- A service door in the tail of an indoor robot. It also carries the sensors that look backward.
- Datum: the floor under the drive axle; x across, y backward, z up.
- Opening: 220 × 90 mm, corners of radius 12, centred at z 183, in a double-curved shell 3 mm thick. The door continues the shell's outer surface, which is supplied as data.
- A frame behind the opening has M4 threads at x ±98, z 150 and 216.
- Two ultrasonic sensors at x ±70 and a docking receiver at x 0, all at z 206. Bodies are 16 mm in diameter and go in from outside.
- Two drop sensors, 12 mm in diameter and 18 mm long, look out at x ±62, z 162. They aim at the floor at x ±210, y 400, with their faces sunk 8 mm. They go in from inside, up to a collar at the back, 15 mm in diameter and 3 mm long.
- Load: 50 g of sensors, and hands.
- Needed: 100 a year.

Two sockets slant down and outward behind a double-curved panel. A forming tool couldn't make them, and separate brackets would have to be aligned one by one. Printed from PA12 powder, panel and sockets are one piece and the aim is built in. At 100 a year no tool is worth paying for. The door is then smoothed and painted.

The panel is 3 mm thick like the shell round it, and 0.5 mm smaller than the opening on every side. Each drop sensor has a 12.6 mm bore in a 17 mm boss, so 2.2 mm of wall holds it all round over the rear 15 of its 18 mm. Over the front 3 mm the slanting mouth thins the wall on one side to almost nothing. The bosses end 1 mm under the outer surface, which leaves the skin smooth round the two mouths. The other three sensors get plain 16.6 mm holes. A hole can print 0.3 mm tight, and paint can take another 0.2 mm of its diameter. That would use up a play of 0.1 to 0.2 mm, so these five holes are 0.6 mm wider than their sensors, and need neither masking nor reaming. Sealant fills the play and holds the sensors. Each drop sensor's collar is pressed flat on the end of its boss, which keeps the aim. Four 5 mm holes take the M4 screws with some play, so that the gap can be set even.

CAD program (CadQuery, mm):

```python
"""Tail door. Opens to the battery's plugs, the release battery, the contactor, the chassis controller and the lift servo, and carries the sensors that look back"""

import math
import cadquery as cq

REAR, LEFT = cq.Vector(0, 1, 0), cq.Vector(1, 0, 0)
SIDES = (1, -1)
WALL = 3
DECK_Z = 295
HULL = [(10, 217, -470, 243, 2.4, 7), (110, 212, -465, 238, 2.4, 7), (195, 207, -460, 233, 2.4, 7), (232, 204, -456, 231, 2.4, 6),
        (272, 190, -432, 226, 2.4, 4), (DECK_Z, 168, -398, 215, 2.4, 2.8), (DECK_Z, 150, -378, 205, 2.4, 2.6)]
HULL_MID, TAIL_FULLNESS = -150, (3, 6)
SONAR_D = 16
TAIL_DROP = (62, 162)
TAIL_DROP_AIM = 400
DROP_D, DROP_LENGTH, DROP_RECESS, DROP_BOSS = 12, 18, 8, 17
SENSOR_PLAY = 0.6  # on the diameter; a tight print and paint can take 0.5 of it, and sealant fills the rest
DOOR = (220, 90)
DOOR_Z = 183
DOOR_HOLES = (196, 66)
TAIL_SONARS, DOCK_RECEIVER = [(-70, 206), (70, 206)], (0, 206)
WHEEL_X = 210


def corners(span, centre=(0, 0)):
    return [(centre[0] + i * span[0] / 2, centre[1] + k * span[1] / 2) for i in SIDES for k in SIDES]


def seat(point, way):
    """A place on a face, with z pointing out of it: where a hole starts and a screw's head bears."""
    way = way.normalized()
    across = LEFT if abs(way.x) < 0.9 else REAR
    return cq.Plane(point, across - way * across.dot(way), way)


def deeper(places, depth):
    return [cq.Plane(p.origin - p.zDir * depth, p.xDir, p.zDir) for p in places]


def drill(body, places, d, depth):
    for place in places:
        body = body.cut(cq.Workplane(place).circle(d / 2).extrude(-depth))
    return body


def row_at(rows, s):
    """The section at s on the smooth curve that the control rows lead."""
    k = min(int(s), len(rows) - 3)
    t, (a, b, c) = s - k, rows[k:k + 3]
    start = a if k == 0 else [(p + q) / 2 for p, q in zip(a, b)]
    end = c if k == len(rows) - 3 else [(p + q) / 2 for p, q in zip(b, c)]
    return [(1 - t) ** 2 * p + 2 * t * (1 - t) * q + t * t * r for p, q, r in zip(start, b, end)]


def fullness(turn, across, along):
    """A point of the unit outline |x|^across + |y|^along = 1, at turn from +y."""
    x, y, r = math.sin(turn), math.cos(turn), 1.2
    for _ in range(7):
        u, v = abs(r * x) ** across, abs(r * y) ** along
        r -= r * (u + v - 1) / (across * u + along * v)
    return r * x, r * y


def hull_point(row, turn):
    z, half, nose, tail, *full = row
    x, y = fullness(turn, *(TAIL_FULLNESS if math.cos(turn) > 0 else full))
    return cq.Vector(half * x, HULL_MID + y * (tail - HULL_MID if y > 0 else HULL_MID - nose), z)


def sections(rows, point, turns, wall, step):
    """Rings of points, wall inside the skin, at even steps that grow shorter where the skin turns."""
    fine = [k / 40 for k in range(40 * (len(rows) - 2) + 1)]
    line = [point(row_at(rows, s), turns[len(turns) // 2]) for s in fine]
    ways = [b - a for a, b in zip(line, line[1:])]
    run = [0]
    for a, b in zip([ways[0], *ways], ways):
        run.append(run[-1] + b.Length / step + math.degrees(a.getAngle(b)) / 16)
    count, rings = round(run[-1]), []
    for i in range(count + 1):
        far = run[-1] * i / count
        k = min(sum(r <= far for r in run), len(run) - 1)
        s = fine[k - 1] + (far - run[k - 1]) / (run[k] - run[k - 1]) / 40
        row, above, ring = row_at(rows, s), row_at(rows, s + 1e-4), []
        for turn in turns:
            p = point(row, turn)
            up = (point(above, turn) - p).normalized()
            around = (point(row, turn + 1e-4) - p).normalized()
            p = p - up.cross(around).normalized() * wall
            ring.append(cq.Vector(p.x, p.y, row[0] - wall * (i == count)) if i in (0, count) else p)
        rings.append(ring)
    return rings


def hull(wall):
    rings = sections(HULL, hull_point, [math.tau * k / 56 for k in range(56)], wall, 13)
    return cq.Solid.makeLoft([
        cq.Wire.assembleEdges([cq.Edge.makeSpline(ring, periodic=True, parameters=list(range(57)))]) for ring in rings
    ])


SKIN = hull(0)


def on_skin(skin, inside, way):
    """The seat where a line from a point inside leaves a skin."""
    inside = cq.Vector(*inside)
    within = cq.Edge.makeLine(inside, inside + way * 600).intersect(skin)
    point = max((v.Center() for v in within.Vertices()), key=lambda p: p.dot(way))
    normal = cq.Workplane(obj=skin).faces("%BSPLINE").val().normalAt(point)
    return seat(point, normal if normal.dot(way) > 0 else normal * -1)


def tail_seats(points):
    return [on_skin(SKIN, (x, HULL_MID, z), REAR) for x, z in points]


def drop_seats(on, point, aim):
    """The faces of a pair of drop sensors, sunk in the skin and looking at the floor in the wheel tracks."""
    mouths = [on([(side * point[0], point[1])])[0].origin for side in SIDES]
    return deeper([seat(mouth, cq.Vector(side * WHEEL_X, aim, 0) - mouth) for side, mouth in zip(SIDES, mouths)], DROP_RECESS)


DOOR_SCREWS = corners(DOOR_HOLES, (0, DOOR_Z))
TAIL_DROPS = drop_seats(tail_seats, TAIL_DROP, TAIL_DROP_AIM)


def through_tail(grow=0.0):
    return (
        cq.Workplane("XY", origin=(0, 225, DOOR_Z))
        .box(DOOR[0] + 2 * grow, 60, DOOR[1] + 2 * grow)
        .edges("|Y")
        .fillet(12 + grow)
    )


def drop_bosses(body, places, wall):
    """The slanting sockets of drop sensors, behind a panel."""
    within = cq.Workplane(obj=hull(wall))
    for place in deeper(places, DROP_LENGTH):
        boss = cq.Workplane(place).circle(DROP_BOSS / 2).extrude(DROP_LENGTH + 2 * DROP_RECESS)
        body = body.union(boss.intersect(within))
    return body


def drop_bores(body, places):
    return drill(body, deeper(places, -3 * DROP_RECESS), DROP_D + SENSOR_PLAY, DROP_LENGTH + 3 * DROP_RECESS + 1)


door = through_tail(-0.5).intersect(cq.Workplane(obj=SKIN)).cut(cq.Workplane(obj=hull(WALL)))
door = drop_bosses(door, TAIL_DROPS, 1)
door = drop_bores(door, TAIL_DROPS)
door = drill(door, deeper(tail_seats([*TAIL_SONARS, DOCK_RECEIVER]), -2), SONAR_D + SENSOR_PLAY, 10)
door = drill(door, deeper(tail_seats(DOOR_SCREWS), -1), 5, WALL + 2)

result = door
```
